- Gives pupils an upright face on the outer side of a gripper finger, for bolting on their own parts with M4 screws at 8 mm pitch.
- The finger is a flat strip, 8.5 wide and 1.52 thick. It has M4 holes every 8 mm along its middle; those at 18 and 34 from the swing axis are free for this part. Screws come from below; their nuts, 7 across flats and 3.2 high, lie on top of the finger.
- Datum: the finger's underside. A gear of 13.2 radius turns on the swing axis above the finger. The gripper's housing is 13 above the datum, and the finger swings beneath it.
- Load: an opening finger can push with up to 77 N midway between these two holes.
- The part must suit the left and the right finger.
- 600 a year.

An angle, 24 long with three holes in each leg, suits either finger when turned round. It is folded once from 1.52 sheet of 5052-H32, which takes the 1.6 inside radius. Laser-cutting and one bend are cheap at this number.

The longer leg lies under the finger and the shorter stands up beside it; fitted the other way, the longer would reach 13.7 above the finger's underside and strike the housing. The lying leg's holes are 11 from the outer corner, the standing leg's 7.8. The bend takes up 3.1 of the 11 and the finger's half width 4.25, so the finger's edge lies on flat metal, 3.6 clear of the bend.

A lying leg of 15.2 and a standing leg of 12 leave 2 beyond the holes. The standing leg ends 10.5 above the finger's underside and passes beneath the housing with 2.5 to spare. The near end starts 14 from the swing axis, outside the gear.

All three holes of the standing leg take an M4 nut, which is 3.2 high. At the outer two the finger's own nuts leave 5.4, so the screw's end may stand 2.2 out of its nut; short M4 screws come in steps of 2, so one fits whatever the thickness of the pupil's part. With the lying leg's holes at 7.8 as well, the finger's nuts would leave 2.8 at most: only the middle hole would take a nut, and a pupil's part would hang on one screw and could turn.

If the full 77 N acts at the top edge, the bend sees 77 × 10.5 / 9.2 mm³ = 88 MPa, within this alloy's yield. The outer corners are rounded 1.5 for pupils' hands.

The model, in FreeCAD:

```python
"""Finger angle. The origin is the middle of the outer corner, under the lying leg; the finger's underside is at z = SHEET."""

import math

import FreeCAD as App
import Part
from FreeCAD import Vector

GRID = 8
HOLE = 4.4  # takes an M4 screw with the powder coat on
SHEET = 1.52
BEND_R = 1.6
BEND_OUT = BEND_R + SHEET
ANGLE_HOLES = 3
STANDING_LEG, STANDING_ROW = 12, 7.8
LYING_LEG, LYING_ROW = 15.2, 11  # leaves room for nuts between the standing leg and the finger's own nuts


def bend_sketch(y, z, toward):
    """Section of a square bend about (y, z), in the quarter that `toward` points to."""
    def point(radius, angle):
        a = math.radians(angle)
        return Vector(0, y + toward[0] * radius * math.cos(a), z + toward[1] * radius * math.sin(a))

    outer = Part.Arc(point(BEND_OUT, 0), point(BEND_OUT, 45), point(BEND_OUT, 90))
    inner = Part.Arc(point(BEND_R, 90), point(BEND_R, 45), point(BEND_R, 0))
    return Part.Face(Part.Wire([
        outer.toShape(),
        Part.LineSegment(point(BEND_OUT, 90), point(BEND_R, 90)).toShape(),
        inner.toShape(),
        Part.LineSegment(point(BEND_R, 0), point(BEND_OUT, 0)).toShape(),
    ]))


def angle_leg(length, row):
    """One leg; y runs from the outer corner."""
    width = ANGLE_HOLES * GRID
    leg = Part.makeBox(width, length - BEND_OUT, SHEET, Vector(-width / 2, BEND_OUT, 0))
    corners = [e for e in leg.Edges
               if abs(e.CenterOfMass.y - length) < 1e-4
               and abs(abs(e.CenterOfMass.x) - width / 2) < 1e-4]
    leg = leg.makeFillet(1.5, corners)
    for i in range(ANGLE_HOLES):
        x = (i - (ANGLE_HOLES - 1) / 2) * GRID
        leg = leg.cut(Part.makeCylinder(HOLE / 2, SHEET + 2, Vector(x, row, -1)))
    return leg


lying = angle_leg(LYING_LEG, LYING_ROW)

standing = angle_leg(STANDING_LEG, STANDING_ROW)
standing.Placement = App.Placement(Vector(0, SHEET, 0), App.Rotation(Vector(1, 0, 0), 90))

bend = bend_sketch(BEND_OUT, BEND_OUT, (-1, -1))
bend.translate(Vector(-ANGLE_HOLES * GRID / 2, 0, 0))
bend = bend.extrude(Vector(ANGLE_HOLES * GRID, 0, 0))

angle = lying.multiFuse([standing, bend]).removeSplitter()

result = angle
Part.show(result)
```
